Two short vertical lifts, one for a dispensing head and one for a plate tray, need a block between the rail carriage and the load. Heights are measured off the rail's bed, which is upright.

- The carriage's top is at height 16 mm, with M3 threads 4 mm deep at 25 x 25 mm.
- The load's 10 mm tail seats square to the travel, 17 mm from the carriage's middle.
- Round a centre at height 28 mm, over the rail, the tail has two 4.5 mm screw holes at heights 21 and 35 and two 4.03 mm dowel holes, 7 mm to either side.
- The load must return to its place after removal.
- The lift's motor begins 22.8 mm to one side of the rail's centre, and the block travels past it.
- Seals push the head towards the seat with 70 N at height 95 mm; its drive nut pushes back at height 28 mm.
- 400 a year, indoors.

The block turns the carriage's face through a right angle, so that the load sits on an end face instead of hanging on the front. It is milled from 6061 bar, tumbled and anodised.

At 34 mm square it is little larger than its four screws need: 1.5 mm of metal stays outside their 6 mm head bores. That also keeps it 5.8 mm from the motor as it passes.

It is 24 mm thick, from height 16 to 40, so the load's centre at 28 is in the middle of the seat. The seals and the nut push 67 mm apart and try to lift the tail's inner end off the seat. If the inner M4 screw held alone, 19 mm from the seat's outer edge, it would carry 70 x 67/19 = 247 N, which is light for M4.

Two reamed 3.97 mm seats take pressed 4 mm dowels, half their 10 mm length deep. They bring the load back to the same place, and the screws only clamp.

The part in FreeCAD (millimetres):

```python
"""Lift block."""

import FreeCAD as App
import Part
from FreeCAD import Vector

CARRIAGE_H = 16
CARRIAGE_PITCH = 25
SCREW_H = 28
SADDLE_TOP = 40
SADDLE_SINK = 7
THREAD_L = 9.5  # the blind M4 thread
DOWEL_L = 10
PIN_SEAT = 3.97
LIFT_PITCH = 14
LIFT_SEAT = 17
THREAD_PITCH = {2: 0.4, 3: 0.5, 4: 0.7, 5: 0.8, 6: 1, 9.73: 0.907}  # metric coarse and G1/8
RIGHT = Vector(1, 0, 0)
BACK = Vector(0, 1, 0)
UP = Vector(0, 0, 1)


def grid(across, along, z=0):
    return [App.Placement(Vector(x, y, z), App.Rotation())
            for x in sorted({-across / 2, across / 2}) for y in sorted({-along / 2, along / 2})]


# the centre of the load's seat, on the block's end face; the lead screw runs beside the block at the same height
SPINDLE = App.Placement(Vector(LIFT_SEAT, 0, SCREW_H), App.Rotation(BACK, UP, RIGHT))
LIFT_SCREWS = [SPINDLE * p for p in grid(0, LIFT_PITCH)]
LIFT_DOWELS = [SPINDLE * p for p in grid(LIFT_PITCH, 0)]


def rod(d, start, end):
    return Part.makeCylinder(d / 2, end - start, Vector(0, 0, start))


def tapped(d, depth):
    """A blind thread with its core hole, down from z = 0."""
    core = rod(round(d - THREAD_PITCH[d], 1), -depth - 2 * THREAD_PITCH[d], 0)
    return rod(d, -depth, 0).fuse(core).removeSplitter()


def sunk(hole, head, grip, depth=10):
    """A counterbored hole whose screw head bears on z = 0."""
    return rod(hole, -grip, 0).fuse(rod(head, 0, depth))


def each(places, shape):
    return [shape.transformed(place.toMatrix()) for place in places]


def carriage_block(length, width):
    block = Part.makeBox(length, width, SADDLE_TOP - CARRIAGE_H, Vector(-length / 2, -width / 2, CARRIAGE_H))
    return block.cut(each(grid(CARRIAGE_PITCH, CARRIAGE_PITCH, SADDLE_TOP - SADDLE_SINK), sunk(3.4, 6, SADDLE_TOP)))


part = carriage_block(2 * LIFT_SEAT, 2 * LIFT_SEAT)
part = part.cut(each(LIFT_SCREWS, tapped(4, THREAD_L)))
dowel_hole = rod(PIN_SEAT, -DOWEL_L / 2 - 0.5, 0).fuse(rod(3.8, -DOWEL_L / 2 - 1.5, 0)).removeSplitter()
part = part.cut(each(LIFT_DOWELS, dowel_hole))

result = part
Part.show(result)
```
